A sheet-metal cover stands over the leads on top of a motor, and paper dust must not creep in under its foot. Design the seal, 3,000 a year.

Datum is the upright plate behind the cover, on the motor's middle line. The cover's foot is a U of 1 mm walls, 44 mm wide outside, reaching 40 mm forward from the plate and open toward it. On the left, seen from the front, the last 3 mm of wall before the plate are cut away below a screw lug, whose lower edge is 1.3 mm above the foot. It stands 1 mm above the motor's top, which is flat for 23 mm to either side. A joint between two motor parts crosses under it, 19 mm in front of the plate, and may step by a tenth or two. From there the top is a cast face with draft and falls by 0.34 mm to the plate. Inside, a rubber lip 19.5 mm wide lies round the leads.

The cover is thin and held by two screws at the plate only, so the seal must not push hard. The motor's top may reach 100 °C.

The seal must be soft more than tight, because the cover is held at one end only. Closed rubber would lift its front. A foam strip 1.5 mm thick, pressed to 1 mm, would give way by a third with little force, but only in front of the joint. At the plate the gap is 1.34 mm, and 1.54 mm if the joint steps down by 0.2 mm, so such a strip could stand 0.04 mm clear and let dust in. This one is 2 mm thick, and is pressed by half in front and still by 0.46 mm at the plate. It must be a soft grade that takes no more than 0.1 MPa at half its thickness: on the cover's 1 mm wall, some 120 mm long, that is about 12 N. Under the screw lug the gap is 2.64 mm, and the strip alone would leave a hole 0.64 mm high and 3 mm long. A second piece of the same 2 mm foam is stuck on the end of the left leg there; the two together are pressed from 4 mm to 2.64 mm. The lug bends outward and meets the plate only 23.5 mm from the middle. At the leg's own width the foam would leave a slit up to 0.3 mm wide behind the bend, so both layers are 5 mm wide there and reach out to 24.3 mm. EPDM foam rated for 110 °C is enough here.

It is a U like the foot, with legs 3 mm wide. The outer edge stands 0.3 mm outside the cover and the rest lies inside, so the 1 mm wall stays on the foam if it is stuck on slightly askew. At 22.3 mm from the middle it still lies on the motor's flat. Only the wide end under the lug runs 1.3 mm past it, where the top falls by less than 0.2 mm. The legs' inner edges at 19.3 mm are well clear of the rubber lip.

An adhesive back holds it to the cover. It is cut on a steel-rule die. The small piece, 5 x 3 mm, is cut in the same stroke from the waste inside the U, and is stuck on the leg before the strip goes on the cover.

CAD program (build123d, mm):

```python
"""Cover gasket."""

import math
from build123d import *

COVER_W = 44
COVER_L = 40
FOAM_T = 2
FOAM_W = 3
FOAM_X, FOAM_Y = COVER_W / 2 + 0.3, -COVER_L - 0.3
LUG_X, LUG_L = FOAM_X + 2, 3  # the left leg's wide end, under the cover's screw lug
FOAM_OUTLINE = [(-LUG_X, 0, 0), (-LUG_X, -LUG_L, 0), (-FOAM_X, -LUG_L, 0), (-FOAM_X, FOAM_Y, 0.5), (FOAM_X, FOAM_Y, 0.5), (FOAM_X, 0, 0.5), (FOAM_X - FOAM_W, 0, 0.5),
                (FOAM_X - FOAM_W, FOAM_Y + FOAM_W, 0.5), (FOAM_W - FOAM_X, FOAM_Y + FOAM_W, 0.5), (FOAM_W - FOAM_X, 0, 0)]


def outline(corners):
    """The face inside a list of corners."""
    with BuildSketch() as face:
        Polygon(*[c[:2] for c in corners], align=None)
        for radius in sorted({c[2] for c in corners} - {0}):
            spots = [c[:2] for c in corners if c[2] == radius]
            fillet([v for v in face.vertices() if any(math.dist((v.X, v.Y), s) < 1e-4 for s in spots)], radius)
    return face.sketch


corners = FOAM_OUTLINE
thickness = FOAM_T
holes = ()

with BuildPart() as piece:
    with BuildSketch():
        add(outline(corners))
        for x, y, d in holes:
            with Locations((x, y)):
                Circle(d / 2, mode=Mode.SUBTRACT)
    extrude(amount=thickness)
    with Locations((-LUG_X, 0, thickness)):  # second piece, stuck on under the lug
        Box(LUG_X - FOAM_X + FOAM_W, LUG_L, thickness, align=(Align.MIN, Align.MAX, Align.MIN))

result = piece.part
```
